At the motor end of a slide, this part holds two bearings, 28 mm outside and 8 wide, on an axis 41 mm above the slide's underside, starting 3 mm behind its front face (y 0), against 2,160 N of thrust. The shaft enters through the front wall in a 16.5 mm collar that turns with it. The part stands at height 22 between shoulders 97 mm apart, over M5 threads at x ±42.5, y 8 and 46, and 6 mm dowels at y 27 whose spacing scatters by 0.04 mm; between the seats there is room 66 mm wide down to height 6. A square retainer with M4 screws at ±13, ±13 from the axis, a locknut and a 30 mm coupling follow, needing keys from above at y 30.5 and 43.5; a 48 mm motor spigot with M5 screws at ±27.5, ±11 enters at y 64, bumpers 16 mm across, on M3 screws at x ±27.5, height 58, push with 7 kN, a cover lies at height 69.5 with M4 screws at x ±30, y 54, and 300 are needed yearly.

Bearings and motor must share one line, so I put both seats in one milled block of 6061 and bore them from the rear, in one direction. The 48 mm chamber guides the motor's spigot and the 28 mm seat behind it holds the bearings. The front wall has a 17.5 mm hole for the shaft.

A 48 mm chamber centred at 41 reaches down to height 17, below the feet. The block therefore has a belly, 48 mm wide, that hangs between the seats to height 12 and leaves 5 mm under the bore. Above the chamber 4.5 mm remains, cut by a 32 × 28 mm window for the keys.

Four M5 screws at 5 kN and a friction of 0.15 hold 3 kN, so peak thrust does not move the feet. A bumper stop also loads the dowels. The left dowel has a round hole. The right has a slot, 6.05 × 7.05 mm, pointing at it, which takes up the scatter but still blocks movement along the slide.

CAD program (CadQuery, mm):

```python
"""Bearing housing."""

import cadquery as cq

TAP_DRILL = {3: 2.5, 4: 3.3, 5: 4.2, 6: 5}
CLEAR = {2.5: 2.9, 3: 3.4, 4: 4.5, 5: 5.5, 6: 6.6}
SINK = {2.5: 5, 3: 6, 4: 7.5, 5: 9.5, 6: 11}
UNDER_TAP = 2  # drilled hole below a blind thread
LEAD_IN = 0.5


def mirrored(points):
    """The points on the left, then on the right."""
    return [(side * x, v) for side in (-1, 1) for x, v in points]


CAP_T = 10
BASE_L = 720
BASE_END = CAP_T + BASE_L
AXIS_Z = 41
DOWEL_D = 6
DOWEL_SLOT_W = DOWEL_D + 0.05
DOWEL_SLOT_RUN = 1
RAIL_X, RAIL_Z = 41, 22
RAIL_W = 15
SHOULDER_X = RAIL_X + RAIL_W / 2
LAND_Z = 69.5
COVER_SCREW_X, COVER_SCREW_IN = 30, 10
COVER_THREAD = 9.5
SHOULDER_Y = 664
FIXED_D = 28
BEARING_W = 8
COLLAR_L = 5
RETAINER_NOSE = 2
RETAINER_GAP = 0.3  # under its flange, so that the screws clamp the outer rings
RETAINER_HOLES, RETAINER_THREAD = mirrored([(13, -13), (13, 13)]), 9.5
GAP_D, RELIEF_D, RELIEF_L = 17.5, 23, 1  # a gap seal round each collar; a relief that clears the inner rings
FIXED_Y = SHOULDER_Y + COLLAR_L
FOOT_W, FOOT_TOP, TOWER_W = 2 * SHOULDER_X - 0.2, 37, 74
FOOT_ROW = 42.5
FOOT_SINK = 7
HOUSING_L, BELLY_W, BELLY_Z, CHAMBER_D = 64, 48, 12, 48
HOUSING_Y = BASE_END - HOUSING_L
SEAT_FLOOR = FIXED_Y - HOUSING_Y
CHAMBER_FLOOR = SEAT_FLOOR + 2 * BEARING_W + RETAINER_NOSE - RETAINER_GAP
WINDOW_W, WINDOW_L, WINDOW_R, WINDOW_Y, WINDOW_Z = 32, 28, 6.5, 39, 57
HOUSING_SCREWS = mirrored([(FOOT_ROW, 8), (FOOT_ROW, 46)])
HOUSING_DOWELS = mirrored([(FOOT_ROW, 27)])
BUMPER_SUNK = 3
BUMPER_SEAT_D = 16.5
BUMPER_THREAD = 9
BUMPER_Z = 58
HOUSING_BUMPERS = mirrored([(27.5, BUMPER_Z)])
MOUNT_THREAD = 13
MOUNT_SCREWS = mirrored([(27.5, -11), (27.5, 11)])


def on_top(z):
    return cq.Workplane("XY", origin=(0, 0, z))


def on_front(y, z=0):
    return cq.Workplane("XZ", origin=(0, y, z))


def on_rear(y, z=0):
    return cq.Workplane(cq.Plane(origin=(0, y, z), xDir=(-1, 0, 0), normal=(0, 1, 0)))


def drilled(body, plane, points, d, depth):
    return body.copyWorkplane(plane).pushPoints(points).hole(d, depth)


def tapped(body, plane, points, size, depth):
    body = drilled(body, plane, points, size, depth)
    return drilled(body, plane, points, TAP_DRILL[size], depth + UNDER_TAP)


def both_halves(corners):
    return [*corners, *[(-u, v) for u, v in reversed(corners)]]


def dowel_slot(depth):
    """The room of a slot along x, down from z = 0, with its lead-in."""
    section = on_top(-LEAD_IN).slot2D(DOWEL_SLOT_RUN + DOWEL_SLOT_W, DOWEL_SLOT_W)
    lead_in = section.extrude(LEAD_IN, taper=-45)
    room = on_top(-depth).slot2D(DOWEL_SLOT_RUN + DOWEL_SLOT_W, DOWEL_SLOT_W).extrude(depth - LEAD_IN)
    return room.union(lead_in)


SUPPORT_CORNERS = [(FOOT_W / 2, RAIL_Z), (FOOT_W / 2, FOOT_TOP), (TOWER_W / 2, FOOT_TOP), (TOWER_W / 2, LAND_Z)]

housing = (
    cq.Workplane("XZ")
    .polyline(both_halves([(BELLY_W / 2, BELLY_Z), (BELLY_W / 2, RAIL_Z), *SUPPORT_CORNERS]))
    .close()
    .extrude(-HOUSING_L)
)

bore = (
    on_top(AXIS_Z)
    .polyline(
        [
            (0, 0),
            (GAP_D / 2, 0),
            (GAP_D / 2, SEAT_FLOOR - RELIEF_L),
            (RELIEF_D / 2, SEAT_FLOOR - RELIEF_L),
            (RELIEF_D / 2, SEAT_FLOOR),
            (FIXED_D / 2, SEAT_FLOOR),  # H7 for the 7001 pair
            (FIXED_D / 2, CHAMBER_FLOOR - LEAD_IN),
            (FIXED_D / 2 + LEAD_IN, CHAMBER_FLOOR),
            (CHAMBER_D / 2, CHAMBER_FLOOR),  # H7 for the motor plate's spigot
            (CHAMBER_D / 2, HOUSING_L - LEAD_IN),
            (CHAMBER_D / 2 + LEAD_IN, HOUSING_L),
            (0, HOUSING_L),
        ]
    )
    .close()
    .revolve(360, (0, 0, 0), (0, 1, 0))
)
housing = housing.cut(bore)

window = (  # way in for the keys of locknut and coupling
    cq.Workplane("XY", origin=(0, WINDOW_Y, WINDOW_Z))
    .rect(WINDOW_W, WINDOW_L)
    .extrude(LAND_Z - WINDOW_Z)
    .edges("|Z")
    .fillet(WINDOW_R)
)
housing = housing.cut(window)

housing = tapped(housing, on_rear(CHAMBER_FLOOR, AXIS_Z), RETAINER_HOLES, 4, RETAINER_THREAD)
housing = tapped(housing, on_rear(HOUSING_L, AXIS_Z), MOUNT_SCREWS, 5, MOUNT_THREAD)
housing = drilled(housing, on_front(0), HOUSING_BUMPERS, BUMPER_SEAT_D, BUMPER_SUNK)
housing = tapped(housing, on_front(0), HOUSING_BUMPERS, 3, BUMPER_SUNK + BUMPER_THREAD)

hole, slot = HOUSING_DOWELS
housing = (
    housing.copyWorkplane(on_top(FOOT_TOP))
    .pushPoints(HOUSING_SCREWS)
    .cboreHole(CLEAR[5], SINK[5], FOOT_SINK, FOOT_TOP - RAIL_Z)
    .copyWorkplane(on_top(FOOT_TOP))
    .pushPoints([hole])
    .cskHole(DOWEL_D, DOWEL_D + 2 * LEAD_IN, 90, FOOT_TOP - RAIL_Z)
    .cut(dowel_slot(FOOT_TOP - RAIL_Z).translate((*slot, FOOT_TOP)))
)
housing = tapped(
    housing, on_top(LAND_Z), mirrored([(COVER_SCREW_X, HOUSING_L - COVER_SCREW_IN)]), 4, COVER_THREAD
)

result = housing
```
